Below the main covers of a round indoor robot, a skirt hides the castors at the front and takes knocks from shoes. Design the front piece, for 1,000 robots a year. The datum is the robot's axis at floor level.

- Outer radius 225 mm, over 55 degrees to each side of straight ahead, where the side skirts begin.
- The shell above starts at height 115.2. The lower edge lies between 60 and 80.
- The base plate has a rim of radius 221.5 and lies between heights 105 and 109. Its underside offers four M4 threads on a radius of 212, at 75 and 150 to each side of the middle.
- Above height 70 the castors reach out to a radius of 218. Below it their wheels swing out as far as 233, at height 38.
- It must come off forwards after its screws are taken out from below, with everything else in place.

Above height 70 the castors leave only 7 mm between their outermost corners and the outer face, so the skirt is a plain 3 mm wall, from height 70 to 115. It clears the castors by about 4 mm and the plate's rim by 0.5. Its edge can't lie at 60, where the swinging wheels still reach a radius of 226 and would strike it.

I mould it in ABS, with the mould opening forwards. The four fixing tabs all point straight back along that direction rather than at the axis, so they draw without slides; only their screw holes need side cores. Each tab is 14 mm wide and 2.5 thick and lies under the base plate. Two gussets, 1.2 mm thick at the tab's free end and sloping at 40 degrees, brace it against the wall, so a kick doesn't bend the tab at its root. Draft thickens the gussets to between 1.6 and 1.9 mm at the wall, still under two thirds of its 3 mm, which limits their sink marks outside. The tabs themselves are 2.7 to 2.9 thick there, nearly as much as the wall, so each leaves a sink mark outside, just below height 105. The mould's outer face needs a spark-eroded texture to make these marks less plain. Holes of 4.5 mm leave the M4 screws room to line up the seams.

The part in build123d (millimetres):

```python
"""Front skirt."""

import functools
import math
from build123d import *

CLEAR = {3: 3.4, 4: 4.5, 5: 5.5, 6: 6.6}  # ISO 273, medium
RADIUS, HEIGHT, WALL = 225, 317, 3
SKIRT_Z = 70
SKIRT_TOP = 115
GAP = 0.2  # from a skirt's end to the seam, so 0.4 between two skirts
DRAFT, EDGE_DRAFT = 0.6, 0.06  # degrees; slope of an edge across the wall
END_HALF = 55  # degrees from the middle of the front or rear cover to its seams
TAB_W, TAB_T, TAB_R, TAB_END = 14, 2.5, 212, 14  # skirt tabs under the base plate
GUSSET_T, GUSSET_SLOPE = 1.2, 40
END_TAB_X, SIDE_TAB_X = (-150, -75, 75, 150), (-94, 94)
END_TABS, SIDE_TABS = ([(x, -math.sqrt(TAB_R**2 - x**2)) for x in row] for row in (END_TAB_X, SIDE_TAB_X))
BASE_Z = 105
TAB_Z = BASE_Z - TAB_T - 0.16  # its draft brings a tab's root up to the plate
ON_PLANE = (Align.CENTER, Align.CENTER, Align.MIN)


def holes(points, d, plane=Plane.XY, depth=None):
    """Holes square to a plane: right through, or depth to each side of it."""
    with Locations(*[plane.location * Pos(*point) for point in points]):
        Cylinder(d / 2, 2 * (depth or 2 * HEIGHT), mode=Mode.SUBTRACT)


def sector(half):
    """The room between a cover's two seams."""
    with BuildPart() as wedge:
        reach = 2 * RADIUS
        with BuildSketch():
            with Locations((0, -GAP / math.sin(math.radians(half)))):
                Polygon((0, 0), *[(way * reach * math.tan(math.radians(half)), -reach) for way in (-1, 1)], align=None)
        extrude(amount=HEIGHT)
    return wedge.part


@functools.cache
def skirt_tab():
    """A tab on two gussets, about its screw."""
    draft = TAB_END * math.tan(math.radians(DRAFT))
    with BuildPart() as tab:
        with BuildSketch(Plane.XZ.offset(-TAB_END)):
            with Locations((0, TAB_Z + TAB_T - draft)):
                Rectangle(TAB_W, 40, align=(Align.CENTER, Align.MAX))
            with Locations((0, TAB_Z + draft)):
                Rectangle(TAB_W - 2 * GUSSET_T, 40, align=(Align.CENTER, Align.MAX), mode=Mode.SUBTRACT)
        extrude(amount=40, taper=-DRAFT)
        split(bisect_by=Plane(Pos(0, TAB_END, TAB_Z - 1) * Rot(GUSSET_SLOPE, 0, 0)), keep=Keep.TOP)
    return tab.part


half = END_HALF
tabs = END_TABS

inside = RADIUS - WALL
with BuildPart() as skirt:
    with Locations(*tabs):
        add(skirt_tab())
    Cylinder(RADIUS - WALL / 2, HEIGHT, align=ON_PLANE, mode=Mode.INTERSECT)
    with BuildSketch(Plane.YZ):
        Polygon((inside, SKIRT_Z + EDGE_DRAFT), (RADIUS, SKIRT_Z), (RADIUS, SKIRT_TOP), (inside, SKIRT_TOP - EDGE_DRAFT), align=None)
    revolve(axis=Axis.Z)
    holes(tabs, CLEAR[4])
    add(sector(half), mode=Mode.INTERSECT)

result = skirt.part
```
